A dancing toy robot's hollow right arm is made as two halves that meet in an upright parting plane, which runs from side to side. This is the front half. Positions are (outward, down) in mm from the shoulder axis, which is square to that plane.

- Shoulder: a fixed boss, about 4.8 mm across, on the axis. The body's slot leaves 3.9 mm in front of the plane. Round the boss, the eye of the shoulder cap, a plate 11.6 mm wide, leaves only about 3.7 mm. The shoulder ball has a radius of 14.3 mm.
- The arm swings outward by up to 42°.
- Rear half: glued to this one. A peg, 2.4 mm across, stands 3 mm forward at (13, 27).
- Cuff: centred at (15.7, 46) and tilted 6.5°. It closes round the arm's end with a socket 32.2 mm across, 4.5 mm above its plane, narrower higher up. A ledge lies 0.7 mm above the plane. The cuff's screw boss, 4.7 mm, crosses at (18.7, 37.6).
- Two 0.9 mm leads run down inside to a lamp in the cuff.
- 90 N pull on the cuff. Black; 200,000 a year.

The arm must be light, hollow for the leads, and strong at the shoulder. Black ABS, injection moulded with walls of 1.8 mm, gives all three, and the colour cannot wear off. Everything draws forward from the parting plane, so no slide is needed.

At the top a flat tongue, 3.6 mm thick, runs in the body's slot with 0.3 mm to spare. It ends in a solid hub, 11 mm across, with a bore of about 5.2 mm and a lead-in. The cap's eye leaves the hub only about 0.1 mm in front. If this half took the whole pull, 90 N over (10.8 − 5.2) × 3.6 = 20 mm² would give 4.5 MPa. The upper arm is cut back 0.7 mm from the ball at the parting plane, and more in front of it.

The forearm widens toward the cuff and fits its socket with 0.1 mm of gap, so the cuff helps the glue to keep both halves together. A floor, 1.6 mm thick, braces this open end and has a window for the leads. A hole of 5.2 mm lets the cuff's boss through, and a 2.55 mm socket takes the rear half's peg.

The part in CadQuery (millimetres):

```python
"""Right arm front, drawn in its place on the robot. x: to the robot's left, y: to its back, z: up.

The shoulder axis is at x = -44, z = 113, and the parting plane at y = 0. The left arm is drawn, and mirrored at the end.
"""

import math
import cadquery as cq

# depths are measured from the parting plane toward the robot's front
WALL = 1.8
DRAFT = 1
PIN_DRAFT = 0.6
SHELL_DRAFT = 1.5
SHUT_OFF = 3  # the lean of a window's edge, where the mould's halves shut on each other
LEAD_IN = 0.4  # on bores, posts and pin holes
FAR = 45  # beyond every shell
BOSS_D = 4.7
PEG_D = 2.4
SHOULDER = (44, 113)
BALL_R = 14.3
ARM_HALF_T = 3.6
CUFF, CUFF_TILT = (59.7, 67), 6.5
FOREARM = [(h, x0, x1, (x1 - x0) / 2) for h, x0, x1 in [
    (0.5, -17.3, 17.3), (4.5, -15.4, 16.6), (8, -13.7, 15.4), (13, -12.8, 13.7), (17.5, -12.2, 11.9), (22, -11.5, 9.2), (25.5, -10, 6.6), (27.5, -8, 3.5)]]
FOREARM_END, FOREARM_FLOOR = 1.8, 3.4
ELBOW, ELBOW_TILT, ELBOW_R, ELBOW_H, UPPER_ARM_R, UPPER_ARM_FLARE = (53.5, 92.6), 30, 9.5, 4.8, 6.9, 1.1
HUB_R = 5.5
CUFF_SCREW = (62.7, 75.4)
ARM_PEG = (57, 86)

# x across the forearm, y up along it, and the normal to the front
CUFF_PLANE = cq.Plane(
    (CUFF[0], 0, CUFF[1]),
    (math.cos(math.radians(CUFF_TILT)), 0, math.sin(math.radians(CUFF_TILT))),
    (0, -1, 0),
)
# y along the upper arm's axis
ELBOW_PLANE = cq.Plane(
    (ELBOW[0], 0, ELBOW[1]),
    (0, 1, 0),
    (math.cos(math.radians(ELBOW_TILT)), 0, math.sin(math.radians(ELBOW_TILT))),
)
ARM_TONGUE = [(SHOULDER[0] - 4.2, SHOULDER[1]), (SHOULDER[0] + 4.2, SHOULDER[1]), (52, 98.4), (54.6, 91.6), (48, 91.6), (43.6, 97.6)]


def oblong(u, v, w, h):
    return [(u + a * w / 2, v + b * h / 2) for a, b in ((-1, -1), (-1, 1), (1, 1), (1, -1))]


def shifted(points, by):
    """The corners of a clockwise outline that is larger all round by that much."""
    moved = []
    for before, here, after in zip(points[-1:] + points[:-1], points, points[1:] + points[:1]):
        into = (cq.Vector(*here) - cq.Vector(*before)).normalized()
        out = (cq.Vector(*after) - cq.Vector(*here)).normalized()
        step = by / (1 + into.dot(out))
        moved.append((here[0] - (into.y + out.y) * step, here[1] + (into.x + out.x) * step))
    return moved


def prism(points, start, end, grow=0, draft=0, plane="XZ"):
    """An outline drawn from depth start to end. A positive draft narrows it on the way."""
    narrowing = abs(end - start) * math.tan(math.radians(draft))
    return (
        cq.Workplane(plane)
        .workplane(offset=start)
        .polyline(shifted(points, grow))
        .close()
        .workplane(offset=end - start)
        .polyline(shifted(points, grow - narrowing))
        .close()
        .loft(ruled=True)
    )


def rod(at, d, start, end, draft=0):
    """A round pin along y through (x, z), d across at its start. A positive draft narrows it."""
    plane, length = cq.Plane((at[0], -start, at[1]), (0, 0, 1), (0, start - end, 0)), abs(end - start)
    if draft:
        pin = cq.Solid.makeCone(d / 2, d / 2 - length * math.tan(math.radians(draft)), length)
    else:
        pin = cq.Solid.makeCylinder(d / 2, length)
    return pin.moved(cq.Location(plane))


def running(lengths):
    """The distance run at each point of a line, from the lengths of its steps."""
    run = [0]
    for length in lengths:
        run.append(run[-1] + length)
    return run


def locate(stops, value):
    """The end of the step that holds a value, among rising stops, and the part of the step before it."""
    k = next((i for i in range(1, len(stops) - 1) if value < stops[i]), len(stops) - 1)
    return k, (value - stops[k - 1]) / (stops[k] - stops[k - 1])


def profile(rows):
    """The rows of a shape at fine steps, on curves that never overshoot them."""
    steps = [math.hypot(b[0] - a[0], max(abs(v - u) for u, v in zip(a[1:], b[1:]))) for a, b in zip(rows, rows[1:])]
    rates = [[(v - u) / h for u, v in zip(a, b)] for a, b, h in zip(rows, rows[1:], steps)]
    slopes = [rates[0], *([2 * p * q / (p + q) if p * q > 0 else 0 for p, q in zip(a, b)] for a, b in zip(rates, rates[1:])), rates[-1]]
    fine = []
    for k, h in enumerate(steps):
        for t in (i / 40 for i in range(40)):
            fine.append([(1 + 2 * t) * (1 - t) ** 2 * a + t * (1 - t) ** 2 * h * p + t * t * (3 - 2 * t) * b + t * t * (t - 1) * h * q
                         for a, b, p, q in zip(rows[k], rows[k + 1], slopes[k], slopes[k + 1])])
    return [*fine, list(rows[-1])]


def row(fine, z, inset=0):
    """x from, x to and depth at the height z, of the surface that lies inset under the skin."""
    stops = [r[0] for r in fine]

    def at(height):
        k, t = locate(stops, height)
        return [a + (b - a) * t for a, b in zip(fine[k - 1], fine[k])]

    heights = {min(max(z + inset * math.sin(k * math.pi / 40), stops[0]), stops[-1]) for k in range(-20, 21)}
    near = [(at(h), math.sqrt(max(inset ** 2 - (h - z) ** 2, 0))) for h in heights]
    return max(r[1] + d for r, d in near), min(r[2] - d for r, d in near), min(r[3] - d for r, d in near)


def section(z, x0, x1, deep, past, tilt, count=14):
    """Half a rounded section, drafted from the parting and running on past it."""
    middle, half, lean = (x0 + x1) / 2, (x1 - x0) / 2, math.tan(math.radians(SHELL_DRAFT))
    turns = [(math.cos(k * math.pi / 200), math.sin(k * math.pi / 200) if k % 200 else 0) for k in range(201)]
    arc = [((half - lean * deep * s) * c, deep * s) for c, s in turns]
    arc = [(half + lean * past, -past), *arc, (-half - lean * past, -past)]
    run = running(math.dist(a, b) for a, b in zip(arc, arc[1:]))
    points = []
    for k in range(count + 1):
        i, t = locate(run, run[-1] * k / count)
        u, v = (a + (b - a) * t for a, b in zip(arc[i - 1], arc[i]))
        points.append(cq.Vector(middle + u, z - tilt * v, v))
    ways = [cq.Vector(-lean, -way * tilt, way).normalized() * (run[-1] / count) for way in (1, -1)]
    curve = cq.Edge.makeSpline(points, tangents=ways, parameters=list(range(count + 1)), scale=False)
    return cq.Wire.assembleEdges([curve, cq.Edge.makeLine(points[-1], points[0])])


def skin(rows, plane, inset=0):
    """The solid front half of a sculpted shape, smaller all round by inset. Its end faces are drafted."""
    fine = profile(rows)
    low, high = rows[0][0] + inset, rows[-1][0] - inset
    heights = [low + (high - low) * (1 - math.cos(k * math.pi / 120)) / 2 for k in range(121)]
    sizes = [row(fine, z, inset) for z in heights]
    run = running(math.hypot(z1 - z0, max(abs(v - u) for u, v in zip(a, b))) for z0, z1, a, b in zip(heights, heights[1:], sizes, sizes[1:]))
    count, wires = min(max(round(run[-1] / 4), 9), 24), []
    for k in range(count + 1):
        i, t = locate(run, run[-1] * k / count)
        z = heights[i - 1] + (heights[i] - heights[i - 1]) * t
        tilt = math.tan(math.radians(DRAFT)) * (2 * k / count - 1) ** 5
        wires.append(section(z, *row(fine, z, inset), 1.5 + 0.3 * inset, tilt).moved(cq.Location(plane)))
    return cq.Solid.makeLoft(wires)


def arm_form(inset):
    """The left arm, smaller by inset."""
    r, ring, h = UPPER_ARM_R - inset, ELBOW_R - inset, ELBOW_H / 2 - inset * 0.8
    top = [(r, 12)] if inset else [(r, 5), (r + UPPER_ARM_FLARE, 7), (r + UPPER_ARM_FLARE, 12)]  # the flare is solid, and the end wall thick, where the tongue stands on them
    form = (
        cq.Workplane(ELBOW_PLANE)
        .polyline([(0, -6), (r, -6), (r, -h - 0.2), (ring, -h), (ring, h), (r, h + 0.2), *top, (0, 12)])
        .close()
        .revolve(360, (0, 0, 0), (0, 1, 0))
        .edges("%CIRCLE")
        .edges(cq.selectors.RadiusNthSelector(-1))
        .fillet(h * 0.85)
        .cut(rod(SHOULDER, 2 * (BALL_R + 0.5 + 1.6 * inset), -12, 12, -DRAFT))
        .union(skin(FOREARM, CUFF_PLANE, inset))
        .union(prism(ARM_TONGUE, -2, ARM_HALF_T - inset * 0.9, -inset * 1.05, DRAFT))
    )
    if inset:
        return form.cut(rod(SHOULDER, 2 * HUB_R - 2.2 + inset, -5, 5))
    return form.union(rod(SHOULDER, 2 * HUB_R, -2.5, ARM_HALF_T, DRAFT))


def under_forearm(h):
    return prism(oblong(0, h - 5, 60, 10), -4, 30, draft=-DRAFT, plane=CUFF_PLANE)


room = (
    arm_form(WALL)
    .cut(under_forearm(FOREARM_FLOOR))  # a floor braces the end in the cuff
    .cut(rod(ARM_PEG, PEG_D + 2.2, -4, FAR, -DRAFT))
)
arm_wire_way = prism(oblong(-1, FOREARM_END + 1, 10, 5), 3.5, -3, draft=-SHUT_OFF, plane=CUFF_PLANE)
hub_d = BOSS_D + 0.4
# all that lies past the parting of the half shell
beyond = cq.Workplane("XY", origin=(0, 0, 100)).box(400, 200, 400, centered=(True, False, True))

half = (
    arm_form(0)
    .cut(room)
    .cut(arm_wire_way)
    .cut(under_forearm(FOREARM_END))
    .cut(rod(SHOULDER, hub_d, -5, 8, -PIN_DRAFT))
    .cut(rod(SHOULDER, hub_d + 0.15 + 2 * LEAD_IN + 0.2, ARM_HALF_T + 0.1, ARM_HALF_T - LEAD_IN - 0.1, 45))
    .cut(rod(CUFF_SCREW, BOSS_D + 0.5, 0, FAR))
    .cut(beyond)
    .cut(rod(ARM_PEG, PEG_D + 0.15, -1, 3.4))
    .cut(rod(ARM_PEG, PEG_D - 0.3, 3, 8, DRAFT))
)

result = half.mirror("YZ")
```
